Each of a tracked robot's four gear motors hangs under a flat deck on one of these; 8,000 are needed a year. Take the axle and the gearbox's front face as datum. The deck's underside is 25 mm above the axle, with M3 threads 4.5 and 17.5 mm inboard of that face, 15 mm either side of the axle. The gearbox is 38 mm across, with an M14 × 1.5 nose 11 mm long that takes a 7 mm thick nut. A key at the nose's root, 3 mm wide and 1.3 mm high, points down and reaches 9.5 mm from the axle; it must stop the gearbox turning at 0.39 N m. The wheel's middle is 40.5 mm outboard and can be hit with 60 N upward, without lasting bend. Nothing may reach more than 22.5 mm below the axle. Use is indoors.

A vertical face for the gearbox and a horizontal one for the deck make an L, 40 mm wide to back the whole gearbox. At 8,000 a year a progressive die pays, and it makes the part from strip with one bend. Mild steel is zinc plated after forming.

The landing load sets the thickness. The flange bears on the deck from 1.2 mm inboard of the datum, so the moment at the bend is 60 × 41.7 = 2,500 N mm. At 1.5 mm the section modulus is 15 mm³ and the stress 167 MPa. At 1.2 mm it would be 261 MPa, above the 235 MPa yield.

The 14.4 mm nose hole has a 3.2 mm wide notch for the key, which carries about 47 N at stall. The flange is 24 mm deep, with four 3.4 mm holes. A 1.2 mm inside bend radius leaves 0.5 mm beside the outer screw heads. The leg stops 20 mm below the axle.

The part in CadQuery (millimetres):

```python
"""Bracket. The origin is on the axle, at the gearbox's front face; +x points down and +z outboard."""

import cadquery as cq

DECK_OVER_AXLE = 29
M3_CLEAR = 3.4
DECK_W = 145
DECK_T = 4
BOLT_ROWS_X = (53.5, 66.5)
BOLT_PITCH_Y = 30
BRACKET_T, BRACKET_W, BRACKET_BEND_R = 1.5, 40, 1.2
BRACKET_FLANGE = 24
BRACKET_UNDER_AXLE = 20
BRACKET_LEG_R, BRACKET_FLANGE_R = 6, 2
BRACKET_HOLE_D = 14.4  # takes the M14 nose
KEYWAY_PLAY, KEYWAY_R = 0.2, 0.8  # a notch in that hole, under the nut, takes the key of the nose
KEY_W = 3
KEY_REACH = 9.5
FLANGE_OVER_AXLE = DECK_OVER_AXLE - DECK_T
MOUNT_X = DECK_W / 2 - BRACKET_T

SIDES = (1, -1)

top, tip = -FLANGE_OVER_AXLE, BRACKET_T - BRACKET_FLANGE

keyway = (
    cq.Workplane("XY")
    .box(KEY_REACH + KEYWAY_PLAY, KEY_W + KEYWAY_PLAY, BRACKET_T, centered=(False, True, False))
    .edges("|Z")
    .fillet(KEYWAY_R)
)

bracket = (
    cq.Workplane("XZ")
    .polyline([(top, BRACKET_T), (top, tip), (top + BRACKET_T, tip), (top + BRACKET_T, 0), (BRACKET_UNDER_AXLE, 0), (BRACKET_UNDER_AXLE, BRACKET_T)])
    .close()
    .extrude(BRACKET_W / 2, both=True)
    .edges("<X and >Z")
    .fillet(BRACKET_BEND_R + BRACKET_T)
    .edges(cq.selectors.NearestToPointSelector((top + BRACKET_T, 0, 0)))
    .fillet(BRACKET_BEND_R)
    .edges("|Z")
    .edges(">X")
    .fillet(BRACKET_LEG_R)
    .edges("|X")
    .edges("<Z")
    .fillet(BRACKET_FLANGE_R)
    .copyWorkplane(cq.Workplane("XY"))
    .circle(BRACKET_HOLE_D / 2)
    .cutBlind(BRACKET_T)
    .cut(keyway)
    .copyWorkplane(cq.Workplane("YZ", origin=(top, 0, 0)))
    .pushPoints([(row * BOLT_PITCH_Y / 2, x - MOUNT_X) for x in BOLT_ROWS_X for row in SIDES])
    .circle(M3_CLEAR / 2)
    .cutBlind(BRACKET_T)
)

result = bracket
```
